An arm that carries a cleaning brush is screwed to a pivot disc. This piece sets the distance between them.

- The disc's face stands 14 mm from the arm's lid.
- Each joint is an M10 × 55 socket screw. It passes Ø10.5 holes in the 15 mm arm, crosses the 2 mm lid and ends in the 10 mm thick tapped disc.
- The same piece also lies under each screw head, on the arm's other face, to fill the screw's length.
- The screws stand 55 mm from the pivot axis. On the head side a motor flange of Ø80 is centred on that axis. The arm's rim is at 71 mm.
- Load: screw tension up to 25 kN; about 300 N across each screw from the brush.
- Outdoors, wet.
- Four per arm, four arms per robot, 150 robots: 2,400 a year.

Length follows from the joint: 14 + 15 + 2 + 14 = 45 mm of grip leaves 10 mm of the screw for the disc's thread. That long grip also lets the screw stretch and keep its tension.

The outside diameter is the real choice. A wide foot steadies the arm, but the motor's flange leaves only 55 − 40 = 15 mm beside the screw's axis. Ø28 stays 1 mm clear of the flange and 2 mm inside the arm's rim.

With 0.5 mm chamfers the end face runs from Ø11.5 to Ø27, or 469 mm². At 25 kN it sees 53 MPa. The Ø16 screw head is sure to bear only out to Ø15.33, on 81 mm², and there it sees 310 MPa. That is 12% above the 276 at which 6061-T6 yields: in that alloy, the ring would give way under the head and the screw would lose tension. So the ring is made of 7075-T6, anodised against the wet. It yields at about 500, 1.6 times what the head puts on it. The screw must still not be tightened beyond 25 kN. The bore is Ø10.5, like the arm's holes.

It is a plain ring, turned and parted from bright bar, then anodised. Being the same at both ends, it can't be fitted the wrong way round.

The model, in FreeCAD:

```python
"""Arm spacer, from z = 0 to 14 along its screw's axis."""

import FreeCAD as App
import Part
from FreeCAD import Vector

LEAD_IN = 0.5
BOSS_D = 28
BOSS_L = 14
BORE_D = 10.5

# of 7075-T6, anodised: 6061-T6 would yield under the screw's head
part = Part.makeCylinder(BOSS_D / 2, BOSS_L).cut(Part.makeCylinder(BORE_D / 2, BOSS_L))

# a lead-in at both ends, outside and inside
rims = [e for e in part.Edges if isinstance(e.Curve, Part.Circle)]
result = part.makeChamfer(LEAD_IN, rims)
Part.show(result)
```
